- The slack end of a hoist's chain needs a stop that carries a buffer spring. Two of these parts, face to face, enclose the last link.
- Datum: the middle of that link, with the chain leading upward.
- Link: 10 mm wire, 50 mm long and 33.5 mm wide outside, 30 mm long inside. At the weld it is up to 10.8 mm thick and 12 mm wide inside.
- The next link's end begins 5 mm above the datum.
- The buffer, 45 mm outside and 35 mm inside, stands on the stop round the chain. Until it is solid, it pushes the stop off the chain with at most 17 N/mm × 55 mm, about 1 kN. If the lower limit switch fails, the hoist pulls on against the solid buffer until its clutch slips, at 1.4 times the rated load of 19.6 kN. With that load still hanging on the chain, the stop must hold 2.4 × 19.6 kN = 47 kN.
- The stop lies among the chain in a cloth bag, with oil and dust.
- 6,000 pieces a year.

Both halves are the same piece, so one part number serves. It is sawn from 50 × 12 mm bright flat bar of C45, 34 mm long. The link's bed and the screw hole are then milled in one set-up.

Each bed is 5.5 mm deep. Together they give 11 mm for a weld of 10.8 mm, so the halves close on each other and not on the link.

An island 11.5 mm wide stays standing inside the link. When the solid buffer pushes, the link's end bears on both islands: 47 kN / (2 × 5.5 × 11.5 mm²) = 370 MPa. Their roots shear at 47 kN / (2 × 170 mm²) = 140 MPa. The bar yields at about 450 MPa, so the islands hold, though the round wire dents their edges.

The M6 screw through them keeps the halves together, and is loaded too. The buffer stands up to 12 mm outside the joint, and so tips each half about its foot, 24 mm below the screw: 23.5 kN × 12 / 24 = 12 kN. The round wire wedges the halves apart with about 5 kN more. A screw of class 8.8 yields at 13 kN, so this one must be of class 12.9, good for 19 kN, with a nut of class 10.

The top face ends 4 mm above the link's middle, 1 mm short of the next link. At 50 mm it is wider than the buffer. Below the link, 4.5 mm of steel close the bed.

The pieces are tumbled, so that no sharp edge cuts the bag, and painted.

CAD program (build123d, mm):

```python
"""Chain stop."""

from math import hypot
from build123d import *

WIRE = 10
PITCH = 30
LINK_W = 33.5
LINK_L = PITCH + 2 * WIRE
BED_OUTSIDE, BED_ISLAND, BED_DEPTH, BED_R = (LINK_L + 1, LINK_W + 2), (PITCH - 0.1, 11.5), 5.5, 3  # for a weld of 10.8 and an inner width of 12
STOP_T, STOP_HALF, STOP_ENDS, STOP_SCREW = 12, 25, (-30, 4), -6
CUT = Mode.SUBTRACT
ACROSS = Plane.YZ
ORIGIN = ((0, 0),)


def outline(points):
    """A polygon; a third number rounds that corner."""
    if sum(a[0] * b[1] - a[1] * b[0] for a, b in zip(points, [*points[1:], points[0]])) < 0:
        points = points[::-1]
    face = Face(Wire.make_polygon([p[:2] for p in points]))
    for x, y, radius in (p for p in points if len(p) == 3):
        face = face.fillet_2d(radius, [min(face.vertices(), key=lambda v: hypot(v.X - x, v.Y - y))])
    return Sketch([face])


def oblong(x0, x1, y0, y1, radius=0):
    return outline([(x, y, radius) if radius else (x, y) for x, y in ((x0, y0), (x1, y0), (x1, y1), (x0, y1))])


def slot(length, width, centre=(0, 0), angle=0):
    with BuildSketch() as sketch:
        with Locations(centre):
            SlotOverall(length, width, rotation=angle)
    return sketch.sketch


def pad(sketch, start, end, mode=Mode.ADD, plane=Plane.XY):
    extrude(plane.offset(start) * sketch, end - start, dir=plane.z_dir, mode=mode)


def boss(d, start, end, places=ORIGIN, plane=Plane.XY, mode=Mode.ADD):
    with BuildSketch() as sketch:
        with Locations(*places):
            Circle(d / 2)
    pad(sketch.sketch, start, end, mode, plane)


def hole(d, start, end, places=ORIGIN, plane=Plane.XY):
    boss(d, start, end, places, plane, CUT)


def link_bed(centre):
    """The groove in which two halves shut in an end link, sunk in their joint face."""
    with BuildPart() as part:
        with BuildSketch(ACROSS):
            add(slot(*BED_OUTSIDE, (0, centre), 90))
            add(slot(*BED_ISLAND, (0, centre), 90), mode=CUT)
        extrude(amount=BED_DEPTH)
        fillet(part.faces().sort_by(Axis.X)[-1].edges(), BED_R)
    return part.part


with BuildPart() as part:
    pad(oblong(0, STOP_T, -STOP_HALF, STOP_HALF), *STOP_ENDS)
    add(link_bed(0), mode=CUT)
    hole(6.6, 0, STOP_T, [(0, STOP_SCREW)], ACROSS)

result = part.part
```
